A foam flying-wing toy of 67 g needs its nose and front duct protected, and its wing held down at the front. With x across, y aft and z up from the middle of the rotors on the wing's underside, the front propeller is 53 mm across at (0, -51) and its hub ends at z = 3.9. The guard lies on the foam and reaches back to a frame post at (0, -18), whose top is at z = 24.7. A 1.7 mm screw enters that post through this guard and through the round end, 9.4 mm wide, of a second guard lying on it at z = 25.8. Below the nose, a gear mount is held by two 1.7 × 6 mm thread-forming screws at (±10, -85), their heads seated at z = -2.2. It will meet walls and floors nose first. Yearly need: 100,000.

Long thin bars that hit walls should bend and spring back, so I choose polypropylene, injection moulded with the parting along the middle of the shell.

The shell is 1.1 mm thick: 0.6 mm lies sunk in the foam, which locates it, and 0.5 mm stands proud. A cap covers the nose and runs into a rim 2.7 mm wide round the duct. Its inner radius of 28.2 mm clears the 26.5 mm propeller radius by 1.7 mm. Ribs 1.3 mm wide cross the duct, and a spine widening from 7.4 to about 9.2 mm leads back to the post.

There it ends in an eye 1.1 mm thick, which fills the step from 24.7 to 25.8 mm and has a 2.0 mm screw hole. Two 3.6 mm bosses reach down to the underside with 1.3 mm pilot holes for the gear mount's screws.

The model, in build123d:

```python
"""Nose guard."""

import functools
import math
from build123d import *

ROTOR_Y = 51
POST_Y = (-18, 17)  # the two spine screws
POST_TOP = 24.7
NOSE_SCREWS = [(-10, -85), (10, -85)]
SCREW_D, SCREW_L, SCREW_HEAD_D, SCREW_HEAD_H = SCREW = (1.7, 6, 3.2, 1.4)
PILOT_D, PILOT_L, CLEAR_D, BOSS_D = 1.3, 4.6, 2.0, 3.6
SPAN = 325
NOSE_Y, NOSE_R, TAIL_Y = -104, 4, 97
CRANK = (92, -7)
WING_PLAN = [(0, NOSE_Y), CRANK, (SPAN / 2, 56.5), (SPAN / 2, 81), (65, 57), (44, 78), (34, 76), (28, 73), (0, TAIL_Y - 0.6)]
FOAM_DRAFT = 2.5
CHORD_STATIONS = (0, 0.06, 0.15, 0.32, 0.6, 1)
WING_ROWS = [
    (0, -107, 101, (3.2, 4.6, 6.8, 11.4, 15.8, 14.0)),
    (44, -61, 91, (3.3, 6.8, 10.0, 13.2, 15.5, 12.8)),
    (92, -11, 78, (3.0, 5.8, 9.0, 12.1, 13.4, 11.8)),
    (128, 22, 78, (3.0, 5.1, 7.8, 10.6, 12.1, 11.4)),
    (164, 55, 85, (3.0, 4.5, 6.4, 8.9, 10.4, 10.4)),
]
HUMP_ROWS = [(-78, 9, 11.4), (-69, 14.2, 15), (-59, 18.3, 18), (-49, 21.4, 20.5), (-38, 24.0, 23.5), (-28, 25.8, 25.5), (-18, 27.0, 26.5), (-6, 27.5, 26.5), (6, 27.2, 26.5), (17, 26.3, 26.5), (27, 24.4, 26.5), (35, 20.5, 26)]
GUARD_T, GUARD_PROUD = 1.1, 0.5
GUARD_SUNK = GUARD_PROUD - GUARD_T
SKIRT_PROUD = 0.3
RIM_IN, RIM_OUT = 28.2, 30.9
BAR_W = 1.3
CAP_END = [(41, -63), (34, -58), (30.6, -50)]
RIB_Y = (-38, -49)
BROW = [(2, -65.5), (7.6, -58.6), (27.5, -62.9)]
BROW_W = 1.7
KNUCKLE_AT, KNUCKLE, KNUCKLE_Z = 42, (2.2, 3.4), (12.6, 16.4)  # step on the front rim: degrees from the spine, plan, foot and top
SPINE_ROWS = [(-85, 4.2, 3), (-78, 10.4, 2.8), (-69, 15.5, 2.6), (-59, 19.6, 2.4), (-49, 22.7, 2.2), (-38, 25.3, 1.9), (-28, 27.1, 1.5), (-18, 28.3, 1.1), (-6, 28.8, 1), (6, 28.5, 1), (17, 27.7, 1), (29, 26.1, 1.1), (40, 24.6, 1.2), (51, 23, 1.2), (62, 21.4, 1.2), (73, 19.8, 1.2), (84, 17.2, 1.2)]
SPINE_LOFT_W = 6
SPINE_W = (7.4, 9.4, 6, 5.4)  # at the nose, over the hump, just inside the rear rim, at the tail
COLLAR_Y, COLLAR_L, COLLAR_RISE = -77.6, 1.4, 0.5
BEAD_INSET, BEAD_W, BEAD_DEPTH = 1.9, 0.7, 0.3  # the line along the cap's edge
CREASE_ROWS = [(-101, 4.5, 1.2, 3.8), (-74, 8.6, 20, 4.6)]  # the cap's ridge: y, crest, half width, foot
DIMPLE_D, DIMPLE_DEPTH = 1.3, 0.2
CAP_DIMPLE = (-85.5, 6.6)
NOSE_DIMPLES = (-46,)
LAP_Z, LAP_GAP, EYE_D = 25.8, 0.15, 9.9  # where the tail guard lies on the nose guard
DRAFT = 0.7
GEAR_SEAT = -2.2  # under the heads of the gear's screws
STANDING = (Align.CENTER, Align.CENTER, Align.MIN)


def both_sides(half):
    """A closed outline from its +x half."""
    return [*half, *[(-x, y) for x, y in reversed(half) if x > 0]]


def mirrored(points):
    return [points, [(-x, y) for x, y in reversed(points)]]


def stroke(a, b, width):
    """A bar with round ends from a to b."""
    with BuildSketch() as bar:
        with Locations(((a[0] + b[0]) / 2, (a[1] + b[1]) / 2)):
            SlotCenterToCenter(math.dist(a, b), width, rotation=math.degrees(math.atan2(b[1] - a[1], b[0] - a[0])))
    return bar.sketch


def closed(curve, floor):
    """The curve, closed by lines down to a floor."""
    a, b = curve @ 0, curve @ 1
    corners = [b, Vector(b.X, b.Y, floor), Vector(a.X, a.Y, floor), a]
    return Wire([curve, *(Edge.make_line(p, q) for p, q in zip(corners, corners[1:]))])


def arch(y, crest, half, foot):
    """A parabola across the craft."""
    return Edge.make_bezier((-half, y, foot), (0, y, 2 * crest - foot), (half, y, foot))


def column(sketch, z0=-2, z1=34):
    with BuildPart() as part:
        with BuildSketch(Plane.XY.offset(z0)):
            add(sketch)
        extrude(amount=z1 - z0)
    return part.part


def lean(height, angle=DRAFT):
    return abs(height) * math.tan(math.radians(angle))


def pin(at, z0, d0, z1, d1):
    """A tapered round from z0 up to z1."""
    return Solid.make_cone(d0 / 2, d1 / 2, z1 - z0, Plane((*at, z0)))


def wedge(lower, upper):
    """A block between two rectangles, each (x0, x1, y0, y1, z)."""
    return Solid.make_loft([Wire.make_polygon([(x0, y0, z), (x1, y0, z), (x1, y1, z), (x0, y1, z)]) for x0, x1, y0, y1, z in (lower, upper)], ruled=True)


@functools.cache
def aerofoil(rise):
    """The wing's top over a deep floor, larger than the plan."""
    sections = [closed(Edge.make_spline([Vector(x, y0 + f * (y1 - y0), z + rise) for f, z in zip(CHORD_STATIONS, heights)], parameters=list(CHORD_STATIONS)), -6) for x, y0, y1, heights in WING_ROWS]
    with BuildPart() as part:
        add(Solid.make_loft(sections))
        mirror(about=Plane.YZ)
    return part.part


@functools.cache
def planform():
    with BuildPart() as part:
        with BuildSketch() as plan:
            Polygon(*both_sides(WING_PLAN), align=None)
            fillet(plan.vertices().sort_by(Axis.Y)[0], NOSE_R)
            fillet([v for v in plan.vertices() if abs(v.X) > SPAN / 2 - 1], 2)
            fillet(plan.vertices().sort_by(Axis.Y)[-1], 3.2)
        extrude(amount=20, taper=FOAM_DRAFT)
    return part.part


@functools.cache
def hump(rise):
    return Solid.make_loft([closed(arch(y, crest + rise, half + 1.4 * rise, 0), -3) for y, crest, half in HUMP_ROWS])


@functools.cache
def spine(rise=0):
    return Solid.make_loft([closed(arch(y, crown + rise, SPINE_LOFT_W, crown + rise - fall), -4) for y, crown, fall in SPINE_ROWS])


@functools.cache
def nose_form(rise, inset):
    """Wing and hump, raised by rise and drawn in at the leading edge by inset."""
    with BuildPart() as part:
        add(aerofoil(rise))
        with Locations((0, inset * math.dist(CRANK, (0, NOSE_Y)) / CRANK[0])):
            add(planform(), mode=Mode.INTERSECT)
        add(hump(rise))
    return part.part


def nose_footprint(gap):
    """Cap and front rim, as they lie on the foam."""
    with BuildSketch() as plan:
        with BuildLine():
            ThreePointArc(*[(x + gap, y + gap) for x, y in CAP_END])
            Polyline((CAP_END[2][0] + gap, CAP_END[2][1] + gap), (0, CAP_END[2][1]), (0, NOSE_Y - 4), (CAP_END[0][0], NOSE_Y - 4), (CAP_END[0][0] + gap, CAP_END[0][1] + gap))
        make_face()
        mirror(about=Plane.YZ)
        with Locations((0, -ROTOR_Y)):
            Circle(RIM_OUT + gap)
    return plan.sketch


def lap_recess(z0):
    """Room for the round end of the tail guard's spine."""
    return pin((0, POST_Y[0]), z0, SPINE_W[1] + 2 * LAP_GAP - 0.1 * (LAP_Z - z0), LAP_Z + 5, SPINE_W[1] + 2 * LAP_GAP + 0.5)


def dimples(places):
    return [pin((0, y), 8, DIMPLE_D - 0.6, 32, DIMPLE_D + 0.2).cut(spine(-DIMPLE_DEPTH)) for y in places]


def pilot(at, mouth, end, d=PILOT_D):
    """The hole of a thread-forming screw: a lead-in, a length with draft and a tapered tip."""
    way = math.copysign(1, end - mouth)
    with BuildPart() as hole:
        with BuildSketch(Plane.XZ):
            r, length = d / 2, min(PILOT_L, abs(end - mouth) - 0.5)
            Polygon((0, mouth), (r + 0.3, mouth), (r + lean(length), mouth + way * 0.3), (r, mouth + way * length), (r - 0.15, end), (0, end), align=None)
        revolve(axis=Axis.Z)
    return hole.part.translate((*at, 0))


with BuildSketch() as plan:
    add(nose_footprint(0))
    with Locations((0, -ROTOR_Y)):
        Circle(RIM_IN, mode=Mode.SUBTRACT)
    for y in RIB_Y:
        with Locations((0, y)):
            Rectangle(2 * math.sqrt((RIM_IN + 1) ** 2 - (y + ROTOR_Y) ** 2), BAR_W)
    for brow in mirrored(BROW):
        for a, b in zip(brow, brow[1:]):
            add(stroke(a, b, BROW_W))
with BuildSketch() as spine_plan:
    Polygon(*both_sides([(0, -84), (SPINE_W[0] / 2 + 1, -84), (SPINE_W[0] / 2, -79.5), (SPINE_W[1] / 2 - 0.1, -20), (0, -20)]), align=None)
with BuildSketch() as collar:
    with Locations((0, COLLAR_Y)):
        Rectangle(SPINE_W[0] + 2 * COLLAR_RISE, COLLAR_L)
with BuildSketch() as bead:
    slope = (CRANK[1] - NOSE_Y) / CRANK[0]
    tip = NOSE_Y + BEAD_INSET * math.hypot(1, slope)
    for side in (-1, 1):
        add(stroke((0, tip), (side * CAP_END[0][0], tip + slope * CAP_END[0][0]), BEAD_W))
with BuildPart() as guard:
    add(nose_form(GUARD_PROUD, -SKIRT_PROUD))
    add(column(plan.sketch, 0), mode=Mode.INTERSECT)
    add(Solid.make_loft([Wire.make_polygon([(-half, y, foot), (half, y, foot), (0, y, crest)]) for y, crest, half, foot in CREASE_ROWS], ruled=True).cut(pin((0, -ROTOR_Y), 0, 2 * RIM_IN + 0.4, 12, 2 * RIM_IN + 0.8)))
    add(column(bead.sketch).cut(aerofoil(GUARD_PROUD - BEAD_DEPTH)), mode=Mode.SUBTRACT)
    add(column(spine_plan.sketch, 1).intersect(spine()))
    add(column(collar.sketch, 1).intersect(spine(COLLAR_RISE)))
    with Locations((0, -ROTOR_Y, KNUCKLE_Z[0])), PolarLocations((RIM_IN + RIM_OUT) / 2, 2, 90 - KNUCKLE_AT, 2 * KNUCKLE_AT, endpoint=True):
        add(wedge((-KNUCKLE[0] / 2, KNUCKLE[0] / 2, -KNUCKLE[1] / 2, KNUCKLE[1] / 2, 0), (0.1 - KNUCKLE[0] / 2, KNUCKLE[0] / 2 - 0.1, 0.5 - KNUCKLE[1] / 2, KNUCKLE[1] / 2 - 0.5, KNUCKLE_Z[1] - KNUCKLE_Z[0])))
    add(nose_form(GUARD_SUNK, GUARD_T - SKIRT_PROUD), mode=Mode.SUBTRACT)
    add([*dimples(NOSE_DIMPLES), pin((0, CAP_DIMPLE[0]), CAP_DIMPLE[1], DIMPLE_D, 9, DIMPLE_D + 0.2)], mode=Mode.SUBTRACT)
    # Eye under the front spine screw
    add(pin((0, POST_Y[0]), POST_TOP, EYE_D - 0.05, LAP_Z, EYE_D))
    with Locations((0, POST_Y[0] - 4.6, POST_TOP)):
        Box(6.4, 2.6, 2, align=STANDING)
    add(lap_recess(LAP_Z), mode=Mode.SUBTRACT)
    with Locations((0, POST_Y[0], LAP_Z)):
        Hole(CLEAR_D / 2, 2)
    # Bosses for the nose gear mount
    for at in NOSE_SCREWS:
        add(pin(at, 0, BOSS_D, 8, BOSS_D + 0.2).intersect(aerofoil(0)))
        add(pilot(at, 0, GEAR_SEAT + SCREW_L + 0.6), mode=Mode.SUBTRACT)

result = guard.part
```
